Rain must not get past a bolt-on panel at the back of an outdoor vehicle. Design the seal between panel and hull.

All positions are from the panel's centre.

- The panel is 3 mm aluminium, 398 x 150, with 8 mm corner radii.
- The hull behind it is 3 mm painted steel with a window of 300 x 84, corner radii 6 mm.
- Six M6 screws hold the panel, at x = -184, 0 and 184, y = ±60. They go into rivet nuts whose flat heads, 13 mm across and 1.5 mm thick, stand on the hull's face. The panel must come to rest on these heads, metal to metal.
- Protection IP44, upright face, sun and frost.
- The panel comes off for service and goes back on the same seal.
- Volume: 60 a year.

At the screws the rivet nuts' heads set the gap at 1.5 mm whatever the fitter's torque. Closed-cell foam 2 mm thick is therefore squeezed by a quarter there, which is enough to follow the painted sheet and not so much that the foam is crushed for good. Open cells would soak up water. The foam is EPDM, which stands sun and frost, with adhesive on the hull's side only, so the seal stays in place when the panel comes off.

Between the screws the foam pushes the panel outward. Order a soft grade, of at most 20 kPa at a quarter's squeeze: the lands above and below, 66 mm together, then press with 1.3 N per mm of length, and midway along the 184 mm between screws the panel bows by about 0.2 mm. That leaves the foam squeezed by about 14% there, or 0.28 mm; a firmer grade would leave less. Splashes bring no pressure, so this keeps them out as long as the foam touches all along: panel and hull together may be hollow by 0.2 mm at most between screws, which a straightedge shows before the foam goes on.

The outline follows the panel and the opening follows the hull's window, so the seal is 49 mm wide at the sides and 33 above and below. So broad a land costs nothing in foam sheet and makes the piece easy to lay straight.

Round each screw a 15 mm hole clears the 13 mm head by 1 mm; foam caught under the panel there would keep it from seating. At least 7.5 mm of foam remains outside the holes and 10.5 mm between them and the window, so the seal is unbroken on both sides of every screw.

For 60 a year a laser cuts it without a die.

The part in CadQuery (millimetres):

```python
"""Tail gasket."""

import cadquery as cq

PANEL = (398, 150)
PANEL_WINDOW = (300, 84)
PANEL_PITCH = (184, 120)
PANEL_GASKET_T = 2
PANEL_SCREWS = [(column * PANEL_PITCH[0], row * PANEL_PITCH[1] / 2) for row in (1, -1) for column in (1, 0, -1)]

window = (
    cq.Workplane("XY")
    .rect(*PANEL_WINDOW)
    .extrude(PANEL_GASKET_T)
    .edges("|Z")
    .fillet(6)
)

gasket = (
    cq.Workplane("XY")
    .rect(*PANEL)
    .extrude(PANEL_GASKET_T)
    .edges("|Z")
    .fillet(8)
    .cut(window)
    .cut(cq.Workplane("XY").pushPoints(PANEL_SCREWS).circle(7.5).extrude(PANEL_GASKET_T))
)

result = gasket
```
